In a robot's 20 kg lifting unit, this part holds four guide tubes 37 mm above a floor plate that carries the lift screws, true to those screws. Places are x/y in mm from the middle. Tubes stand at ±190/±140, with 80 feet and four M5 on a 70 circle; their plungers are 55 outside, 42.6 inside, and an overrun presses one down with 2,500 N. Pillars (M6) rise at ±125/±130, 190/±70, −208/±70, dowels (8) at 120/−100, −120/100. It carries a worm motor (pilot 36 at −190/0, M5 at ±25/±41 from it), M8 belt idlers at −140/±45 with 12 of adjustment, M4 units at 100/±30, 155/93, 143/105, an M12 sensor at 0/0, and M6 deck supports at 0/±42, ±100/±72, −175/±66, −38/±138, 205/0. Screws at ±75/±140, a 22 plug at 24/−140 and hood rails (120 x 16) at 0/±189 must pass. A hoist lifts the unit here. Yearly: 100.

The overrun sets the thickness. A tube stands 51 mm outside the line between its two nearest pillars, so 2,500 N bend the corner with 128 N m. Counting only a 100 mm strip, 8 mm plate has 1,067 mm³ and sees 120 MPa, about half of what 6061-T6 yields at. In aluminium the unit stays easy to handle.

Outline and openings are cut by laser. The tube seats, the motor's pilot and all holes are then machined in one set-up with the dowel holes, which keeps the guides true to the screws. Each seat is 80.1 mm wide and 2 deep. A 44 mm hole in its floor lets the screw through and leaves a ledge on which the plunger lands.

Slots 9 mm wide let the idlers move 12 mm. Holes of 18 and 32 mm pass the screws' heads and the plug, and two edge notches clear the rails. Four M8 threads take lifting eyes.

The part in CadQuery (millimetres):

```python
"""Upper plate."""

import math
import cadquery as cq

POST_X = 190
POST_Y = 140
RAIL_L = 120
UNIT_PITCH = 60
MODULE_T = 8
SEAT_DEEP = 2
UPPER_R = 45
SLEEVE_FOOT_D = 80
SLEEVE_PCD = 70
STOP_BORE = 44
SPACER_SINK = 2.5
IDLER_X = -140
IDLER_Y = 45
IDLER_SLOT = 12
LIFT_MOTOR_X, LIFT_PILOT_D, LIFT_DRIVER_X = -POST_X, 36, 100
SENSOR_BLOCK_R = 58
SENSOR_PITCH = 17
PLUG_AT = (24, -140)
PLUG_ACCESS = 32
MODULE_DOWEL_D = 8
CLEAR = {3: 3.4, 4: 4.5, 5: 5.5, 6: 6.6, 8: 9}
COUNTERBORE = {4: (8, 5.5), 5: (10, 5.4), 6: (11, 6.4)}
SIDES = (1, -1)


def pair(x, y):
    return [(x, y), (x, -y)]


def four(x, y, about=(0, 0)):
    return [(about[0] + i * x, about[1] + j * y) for i in SIDES for j in SIDES]


def ring(pcd, count, first=0, about=(0, 0)):
    turns = [math.radians(first + k * 360 / count) for k in range(count)]
    return [(about[0] + pcd / 2 * math.cos(a), about[1] + pcd / 2 * math.sin(a)) for a in turns]


POSTS = four(POST_X, POST_Y)
UNIT_SCREWS = pair(0, UNIT_PITCH / 2)
MODULE_SCREWS = four(75, 140)
SPACERS = four(125, 130) + pair(190, 70) + pair(-208, 70)
PLATE_DOWELS = [(120, -100), (-120, 100)]  # set the guides of the upper plate over the screws of the floor
DECK_PROPS = pair(0, 42) + four(100, 72) + pair(-175, 66) + pair(-38, 138) + [(205, 0)]
LIFTING_TAPS = four(100, 150)  # M8, for eye bolts when the hood is off
UPPER_SLEEVE_SCREWS = [p for post in POSTS for p in ring(SLEEVE_PCD, 4, 0, post)]
LIFT_MOTOR_SCREWS = four(25, 41)
IDLERS = pair(IDLER_X, IDLER_Y)
POST_PLACES = [
    cq.Location((x, y, 0), (0, 0, math.degrees(math.atan2(-y / POST_Y, -x / POST_X)))) for x, y in POSTS
]
SENSOR_SCREWS = [
    (POST_PLACES[0] * cq.Location((SENSOR_BLOCK_R, k * SENSOR_PITCH / 2, 0))).toTuple()[0][:2] for k in SIDES
]


def shifted(points, by):
    return [(x + by[0], y + by[1]) for x, y in points]


def drill(plate, *patterns):
    """Through holes in the plate; each pattern is (diameter, points)."""
    for d, points in patterns:
        plate = plate.pushPoints(points).hole(d)
    return plate


SEAT_D, MODULE_SCREW_ACCESS, EYE_THREAD = SLEEVE_FOOT_D + 0.1, 18, 12


def rounded_blocks(points, length, width, radius):
    return (
        cq.Workplane("XY")
        .pushPoints(points)
        .rect(length, width)
        .extrude(MODULE_T)
        .edges("|Z")
        .fillet(radius)
    )


def make_upper_plate():
    plate = (
        rounded_blocks([(0, 0)], 2 * (POST_X + UPPER_R), 2 * (POST_Y + UPPER_R), UPPER_R)
        # the hood's rails pass here
        .cut(rounded_blocks(pair(0, POST_Y + UPPER_R), RAIL_L + 30, 24, 8))
        .cut(rounded_blocks(pair(0, 88), 150, 56, 12))
        .faces(">Z")
        .workplane(origin=(0, 0, 0))
    )
    plate = drill(
        plate,
        (STOP_BORE, POSTS),
        (MODULE_SCREW_ACCESS, MODULE_SCREWS),
        (PLUG_ACCESS, [PLUG_AT]),
    )
    plate = (
        plate.pushPoints(IDLERS)
        .slot2D(IDLER_SLOT + CLEAR[8], CLEAR[8])
        .cutThruAll()
        .pushPoints(POSTS)
        .circle(SEAT_D / 2)
        .cutBlind(-SEAT_DEEP)
        .pushPoints(SPACERS)
        .cboreHole(CLEAR[6], COUNTERBORE[6][0], SPACER_SINK)
    )
    return drill(
        plate,
        (CLEAR[5], UPPER_SLEEVE_SCREWS),
        (LIFT_PILOT_D, [(LIFT_MOTOR_X, 0)]),
        (5, shifted(LIFT_MOTOR_SCREWS, (LIFT_MOTOR_X, 0))),
        (4, shifted(UNIT_SCREWS, (LIFT_DRIVER_X, 0))),
        (4, SENSOR_SCREWS),
        (EYE_THREAD, [(0, 0)]),
        (MODULE_DOWEL_D, PLATE_DOWELS),
        (6, DECK_PROPS),
        (8, LIFTING_TAPS),
    )


result = make_upper_plate()
```
